An inspection drone carries its steadied camera above the nose, on four rubber dampers. This part holds the dampers up, and a small pilot's camera below them. Coordinates are from the aircraft's centre, x forward, heights above the body's roof.

- Fastened by M3 screws from above into threads under the roof at (52, ±20) and (88, ±26).
- Dampers of 15 mm diameter, with M3 threads underneath, stand at (74, ±34) and (110, ±54). Their lower faces are at height 54.
- The pilot's camera is 19 mm wide and held by an M2 screw in each side, at x = 106, height 20. Its 1.6 mm cable runs back and down through a 20 mm hole in the roof at (78, 0).
- Rain must not reach that hole from above.
- A hood stands behind x = 44.
- Carries 0.3 kg. 30 a year.

Foot, column, damper arms and camera cheeks point in different directions, and only 30 are needed. Sintered PA12 makes them in one piece without a mould.

The column is hollow with 2 mm walls and serves as the cable way. A 2 mm roof closes its top against rain, while the open bottom lets the powder out. It is built upside down, with the fork at the bottom. The pilot's camera sits between two 2 mm cheeks, and its cable enters by a 7 mm hole in the front wall. The wall leans back 14 mm over its height, so rain lands on it and runs down to this hole, where an open gap of 2.7 mm round the 1.6 mm cable would let it in, and the cable would lead it to the hole in the roof. So the gap is filled with silicone sealant all round the cable, of the neutral-curing alkoxy kind, which doesn't corrode copper. This is done from inside, through the open bottom, once the camera is screwed in, and the sealant sets for a day before the mast goes on the roof. Whoever changes the camera cuts the sealant out and fills the gap again.

The fork that carries the dampers is 4.5 mm thick with arms 16 mm wide. If the front pair carried all 3 N, each arm would see 1.5 N x 45 mm / 54 mm³ = 1.3 MPa, so stiffness sets the thickness, not strength. The foot is 3.5 mm thick and starts at x = 47, clear of the hood.

The model, in build123d:

```python
"""Mast. Heights count from the ground, with the body's roof at 136."""

from build123d import *

CLEAR = {2: 2.4, 2.2: 2.6, 2.5: 2.9, 3: 3.4}  # clearance holes by screw size
ROOF_Z = 136
MAST_ROWS = [(ROOF_Z, 66, 98, 20, 5), (190, 60, 84, 20, 5)]
MAST_HOLES = [(52, -20), (52, 20), (88, -26), (88, 26)]
MAST_FOOT_T, MAST_FORK_T, MAST_WALL = 3.5, 4.5, 2
DAMPERS, FORK_ARM = [(74, -34), (74, 34), (110, -54), (110, 54)], 16
PILOT_CAMERA, PILOT_X, PILOT_Z = 19, 106, 156


def figure(points, plane=Plane.XY, radius=0):
    """A flat outline through the points, its corners rounded."""
    area = sum(a[0] * b[1] - a[1] * b[0] for a, b in zip(points, points[1:] + points[:1]))
    with BuildSketch(plane) as sketch:
        Polygon(*(points if area > 0 else points[::-1]), align=None)
        if radius:
            fillet(sketch.vertices(), radius)
    return sketch.sketch


def level(z):
    return Plane.XY.offset(z)


def facets(z, rear, front, half, corner, inset=0):
    """A rectangle with cut corners."""
    rear, front, half, corner = rear + inset, front - inset, half - inset, corner - 0.6 * inset
    return figure(both_sides([(front, half - corner), (front - corner, half), (rear + corner, half), (rear, half - corner)]), level(z))


def both_sides(half):
    return half + [(x, -y) for x, y in reversed(half) if y]


def block(x, y, z, mode=Mode.ADD):
    """A box between pairs of limits."""
    with Locations((sum(x) / 2, sum(y) / 2, sum(z) / 2)):
        Box(x[1] - x[0], y[1] - y[0], z[1] - z[0], mode=mode)


def posts(points, d, span, plane=Plane.XY, mode=Mode.ADD):
    """Round bosses at the points, between two heights over the plane."""
    with Locations(*[plane.location * Pos(x, y, sum(span) / 2) for x, y in points]):
        Cylinder(d / 2, abs(span[1] - span[0]), mode=mode)


def bores(points, d, span, plane=Plane.XY):
    posts(points, d, span, plane, Mode.SUBTRACT)


def about(size):
    return -size / 2, size / 2


ALONG_X = Plane.YZ  # points are (y, z)
ALONG_Y = Plane.XZ  # points are (x, z); heights count toward -y


def fork():
    """Two arms and a cross bar that join the four dampers."""
    with BuildSketch() as outline:
        for start, end in ((0, 1), (0, 2), (1, 3)):
            SlotCenterPoint((Vector(DAMPERS[start]) + Vector(DAMPERS[end])) / 2, DAMPERS[end], FORK_ARM)
    return outline.sketch


(low, _, front, half, _), (top, *_) = MAST_ROWS
with BuildPart() as mast:
    loft([facets(*row) for row in MAST_ROWS])
    extrude(figure(both_sides([(front - 4, 32), (80, 32), (47, 25)]), level(low), 3), MAST_FOOT_T)
    extrude(level(top) * fork(), -MAST_FORK_T)
    for side in (1, -1):  # the pilot camera's cheeks
        block((84, PILOT_X + 5), sorted((side * PILOT_CAMERA / 2, side * (PILOT_CAMERA / 2 + 2))), (PILOT_Z - 6, PILOT_Z + 6))
    loft([facets(*row, inset=MAST_WALL) for row in MAST_ROWS], mode=Mode.SUBTRACT)
    extrude(facets(*MAST_ROWS[-1], inset=MAST_WALL / 2), -MAST_WALL)  # a roof keeps rain from falling into the cable way and the hole under it
    bores(MAST_HOLES, CLEAR[3], (low, low + MAST_FOOT_T))
    bores(DAMPERS, CLEAR[3], (top - MAST_FORK_T, top))
    bores([(PILOT_X, PILOT_Z)], CLEAR[2], about(2 * half), ALONG_Y)
    bores([(0, PILOT_Z)], 7, (80, front), ALONG_X)  # filled with silicone sealant round the pilot camera's cable

result = mast.part
```
